Two folding propeller blades turn on this part, which sits on a drone motor at up to 6,000 rpm. From the rotor axis, at the motor's top face: the shaft's head is 7.5 mm across and 2 mm high, and two M3 threads lie 13 mm apart in a 24 mm flat; each blade pivots 18 mm out on a 5 mm bush held by an M3 x 14 screw, between 16 mm washers, with a root 16 mm wide; bush and blade stack are 6.2 mm high under a 3 mm top plate. Each blade pulls outward with 600 N and the pair lifts 35 N with 0.7 N m of torque; the blades must fold 90 degrees either way, and 400 are needed a year.

The centre bore is 7.6 mm and sits on the shaft's head, so the rotor is centred by the shaft and the two M3 screws only clamp and drive.

The floor is 5 mm thick. After 3 mm of top plate and 6.2 mm of bush, the M3 x 14 screw still gets 4.8 mm of thread in it. Round ears of 8 mm radius are as wide as the washers. Beside the centre bore 9.4 x 5 mm of floor remains, so if the floor took the whole 600 N it would see 13 MPa of tension. The blades pull 6 mm above the floor's mid-height, which would add 3,600 N mm / 39 mm³ = 92 MPa of bending, with the cheeks left out. That makes 105 MPa, about a fifth of the yield strength of 7075-T6.

Two cheeks, 3 mm thick and 6.2 mm high, carry the top plate at the height of the bushes. They end 9.75 mm from the axis, 0.25 mm short of the blade roots, so the blades can swing past 90 degrees. The screw heads lie between them.

It is milled from 7075, with cheeks, outline and holes all cut from one side, so the pivots stay true to the centre bore.

The model, in FreeCAD:

```python
"""Hub. Screwed on the bell. Its two cheeks carry the clamp plate and stop the blades."""

import math

import FreeCAD as App
import Part
from FreeCAD import Vector

SHAFT_HEAD = 7.5
BLADE_PIVOT, HUB_W, HUB_FLOOR, HUB_SCREWS = 18, 17, 5, 13
BLADE_ROOT_T = 4.5
WASHER_T = 0.5
BLADE_SPRING_GAP = 0.7
HUB_GAP = BLADE_ROOT_T + 2 * WASHER_T + BLADE_SPRING_GAP
CHEEK_L, CHEEK_T, EAR_R, WAIST_W, WAIST_R = 19.5, 3, 8, 8, 2.5
SIDES = (-1, 1)


def bores(shape, places, d, low, high):
    return shape.cut([Part.makeCylinder(d / 2, high - low, Vector(x, y, low)) for x, y in places])


AXIS = [(0, 0)]
BLADE_PIVOTS = [(s * BLADE_PIVOT, 0) for s in SIDES]
HUB_HOLES = [(s * HUB_SCREWS / 2, 0) for s in SIDES]


def hub_outline():
    """A middle and two round ears, joined by a waist."""
    pivot = Vector(BLADE_PIVOT, 0, 0)
    corner = Vector(CHEEK_L / 2, HUB_W / 2, 0)
    along = (Vector(BLADE_PIVOT, WAIST_W / 2, 0) - corner).normalize()
    out = Vector(-along.y, along.x, 0)

    # The waist arc touches the sloping side and the ear.
    rise = (corner - pivot).dot(out) + WAIST_R
    centre = pivot + out * rise - along * math.sqrt((EAR_R + WAIST_R) ** 2 - rise ** 2)
    start = centre - out * WAIST_R
    end = pivot + (centre - pivot) * (EAR_R / (EAR_R + WAIST_R))
    middle = centre + (start + end - centre * 2).normalize() * WAIST_R

    def at(p, sx, sy):
        return Vector(sx * p.x, sy * p.y, 0)

    edges = []
    for s in SIDES:
        edges.append(Part.LineSegment(at(corner, -1, s), at(corner, 1, s)).toShape())
        edges.append(Part.Arc(at(end, s, -1), Vector(s * (BLADE_PIVOT + EAR_R), 0, 0), at(end, s, 1)).toShape())
        for t in SIDES:
            edges.append(Part.LineSegment(at(corner, s, t), at(start, s, t)).toShape())
            edges.append(Part.Arc(at(start, s, t), at(middle, s, t), at(end, s, t)).toShape())
    return Part.Face(Part.Wire(Part.sortEdges(edges)[0]))


part = hub_outline().extrude(Vector(0, 0, HUB_FLOOR))
cheeks = [
    Part.makeBox(CHEEK_L, CHEEK_T, HUB_GAP, Vector(-CHEEK_L / 2, s * (HUB_W - CHEEK_T) / 2 - CHEEK_T / 2, HUB_FLOOR))
    for s in SIDES
]
part = part.fuse(cheeks).removeSplitter()
part = bores(part, AXIS, SHAFT_HEAD + 0.1, 0, HUB_FLOOR)
part = bores(part, HUB_HOLES, 3.2, 0, HUB_FLOOR)
part = bores(part, BLADE_PIVOTS, 3, 0, HUB_FLOOR)

result = part
Part.show(result)
```
